Design the level plate that joins a walking robot's hip servo to the two upright plates of its leg. Datum: the upright hip axis, at the plate's underside.

A cross-shaped nylon horn lies against the underside, its 6.9 mm hub reaching 2.7 mm up. Its long arms point fore and aft, its short arms sideways. They are 2 mm thick, with pilot holes for 1.2 x 5 mm screws at 4.5, 6.5, 8.5, 10.5 and 12.5 mm; the short arms have the first two. The servo's gear cover is 4.3 mm up.

The leg plates are 3 mm thick (2.85 to 3.15) and 21 wide, centred 21 mm before and behind the axis. Each has a tab 4.5 wide and 2.7 high at either edge, and a captive M3 nut in the middle for a screw from above. Screw heads overhead hang to 6.35 mm up.

Loads: 3.4 N of weight pressing the horn down, 0.18 N m about the axis, 0.094 N m of sideways roll. The other hip is 55 mm away; both turn 25° each way in walking. We make 4,000 a year.

The weight presses the horn away from the plate, so its screws work in tension and I use four. Two in the long arms, 12.5 mm out, take the turning torque at 0.18 / 0.025 = 7.2 N each. Two in the short arms, 6.5 mm out, take the roll at 0.094 / 0.013 = 7.2 N.

The plate is 3 mm extruded acrylic, 21 x 52 mm, cut by laser. The hub's 7 mm hole is then reamed and the four 1.25 mm holes drilled in one jig, so that hub and screws share the load. With the weight in the middle of a 42 mm span, the section through these holes sees 36 N mm / 17 mm³, about 2 MPa.

Notches in the long edges, 3.25 mm wide, take the leg plates' tabs. The 52 mm length leaves ears of 3.4 mm beyond them. Two 3.2 mm holes pass the leg screws, whose heads must be low to clear those above.

The model, in build123d:

```python
"""Hip plate."""

from build123d import *

RIGHT, LEFT = -1, 1
SIDES = (RIGHT, LEFT)
T = 3
PLAY = 0.25  # of a tab in its slot
M3_HOLE = 3.2
M12_HOLE = 1.25
INNER_R = 0.25
HUB_HOLE = 7
HORN_HOLES = [4.5 + 2 * k for k in range(7)]
HIP_HORN_SCREWS = [*((s * HORN_HOLES[4], 0) for s in SIDES), *((0, s * HORN_HOLES[1]) for s in SIDES)]
LEG_W, LEG_SPAN, LEG_TAB = 21, 45, 4.5
HIP_PLATE_L, EAR_R = 52, 0.8
LEG_SCREW_Y = (LEG_SPAN - T) / 2

with BuildPart() as plate:
    with BuildSketch():
        RectangleRounded(LEG_W, HIP_PLATE_L, EAR_R)
        with GridLocations(LEG_W, 2 * LEG_SCREW_Y, 2, 2):  # notches for the leg plates' tabs
            RectangleRounded(2 * LEG_TAB + PLAY, T + PLAY, INNER_R, mode=Mode.SUBTRACT)
        with GridLocations(0, 2 * LEG_SCREW_Y, 1, 2):
            Circle(M3_HOLE / 2, mode=Mode.SUBTRACT)
        Circle(HUB_HOLE / 2, mode=Mode.SUBTRACT)  # seats the horn's hub
    extrude(amount=T)
    with Locations(*[(across, along, T) for along, across in HIP_HORN_SCREWS]):
        Hole(M12_HOLE / 2)

result = plate.part
```
